- Main beam of a lifting arm. Datum: its pivot axis; x runs toward the load.
- Pivot bosses, 50 mm in diameter, cross it at x = 0 and 1,600, between cheeks 96 mm apart. Their set screws are turned from above.
- Counterweights hang on a 36 mm cross sleeve at x = −735.
- A lift cylinder pushes up through a clamped bracket at x = 400; a 16 mm pin in the underside at x = 342 stops it sliding.
- Signal tubes enter one side at x = 150 and leave below at x = 1,447, through M25 glands, and must be threaded by hand. One 4 mm tube leaves on top at x = 1,570.
- M5 line clips: far side at x = 800, below at x = 1,318.
- Loads: 2.57 kN down and 11 kN lengthwise at x = 1,600; up to 2 kN m of twist.
- 200 a year.

Bending peaks at the cylinder: 2.57 kN × 1.2 m = 3.1 kN m. Twist comes on top, which calls for a closed section; the tubes need a hollow one.

Box section 100 high, 80 wide and 5 mm thick bends with 3.08 kN m / 45 cm³ = 68 MPa. The lengthwise push adds 7 MPa, the full twist 28 MPa of shear. S235 carries that. The 80 mm width leaves 8 mm to each cheek.

The tube is sawn to 2,426 mm, so it runs 55 mm past the counterweight's axis and 36 mm past the far pivot. All holes are drilled in a jig, as the two pivots must keep their distance. The bosses and the sleeve pass through both walls, to be welded on each side.

Holes of 13.5 mm on top let a key reach the set screws. Near each gland a 40 mm hole in the far side lets fingers guide the tubes. These lie at mid-height, where bending is least.

The model, in build123d:

```python
"""Arm tube."""

from build123d import *

CLEAR = {4: 4.5, 5: 5.5, 6: 6.6, 8: 9, 10: 11, 12: 13.5, 16: 17.5, 20: 22}
LINK_L = 1600
BOSS_D = 50
ARM_W, ARM_H, ARM_WALL, ARM_R, ARM_NOSE, ARM_TAIL = 80, 100, 5, 10, 36, 790
WEIGHT_X = -735
SLEEVE_D = 36
CONDUIT_IN_X, CONDUIT_OUT_X, BRAKE_HOSE_X, HANGER_X, ARM_CLIP_X = 150, 1447, 1570, 1318, 800
HAND_HOLE = (40, 0, 5)  # two plugged holes in the arm's far side, to thread its tubes
ROD_X = 400
DOWEL_X = -58
DOWEL_D = 16
SMALL_GUARD = (8, 4.5, 7)
HIGH = (Align.CENTER, Align.CENTER, Align.MAX)
TO_Y = Rot(-90, 0, 0)
TO_NEAR = Rot(90, 0, 0)
FLIP = Rot(180, 0, 0)


def bore(d, depth):
    """Cuts a hole down from each current location."""
    Cylinder(d / 2, depth, align=HIGH, mode=Mode.SUBTRACT)


def box_section(width, height, wall, radius, x):
    """Section of a hollow tube that runs along x."""
    with BuildSketch(Plane.YZ.offset(x)) as ring:
        RectangleRounded(width, height, radius)
        RectangleRounded(width - 2 * wall, height - 2 * wall, radius - wall, mode=Mode.SUBTRACT)
    return ring.sketch


with BuildPart() as tube:
    extrude(box_section(ARM_W, ARM_H, ARM_WALL, ARM_R, -ARM_TAIL), ARM_TAIL + LINK_L + ARM_NOSE)
    for x, d in ((0, BOSS_D), (LINK_L, BOSS_D), (WEIGHT_X, SLEEVE_D)):
        with Locations(Pos(x, -ARM_W / 2, 0) * TO_NEAR):
            bore(d, ARM_W)
    with Locations((0, 0, ARM_H / 2), (LINK_L, 0, ARM_H / 2)):  # for the pins' set screws
        bore(CLEAR[12], ARM_WALL)
    with Locations(Pos(CONDUIT_IN_X, -ARM_W / 2, 0) * TO_NEAR, Pos(CONDUIT_OUT_X, 0, -ARM_H / 2) * FLIP):
        bore(25, ARM_WALL)
    with Locations(*[Pos(x, ARM_W / 2, 0) * TO_Y for x in (CONDUIT_IN_X, CONDUIT_OUT_X)]):
        bore(HAND_HOLE[0], ARM_WALL)
    with Locations(Pos(ROD_X + DOWEL_X, 0, -ARM_H / 2) * FLIP):
        bore(DOWEL_D, ARM_WALL)
    with Locations((BRAKE_HOSE_X, 0, ARM_H / 2)):  # for the elbow brake's tube
        bore(SMALL_GUARD[0], ARM_WALL)
    with Locations(Pos(HANGER_X, 0, -ARM_H / 2) * FLIP, Pos(ARM_CLIP_X, ARM_W / 2, 0) * TO_Y):
        bore(5, ARM_WALL)

result = tube.part
```
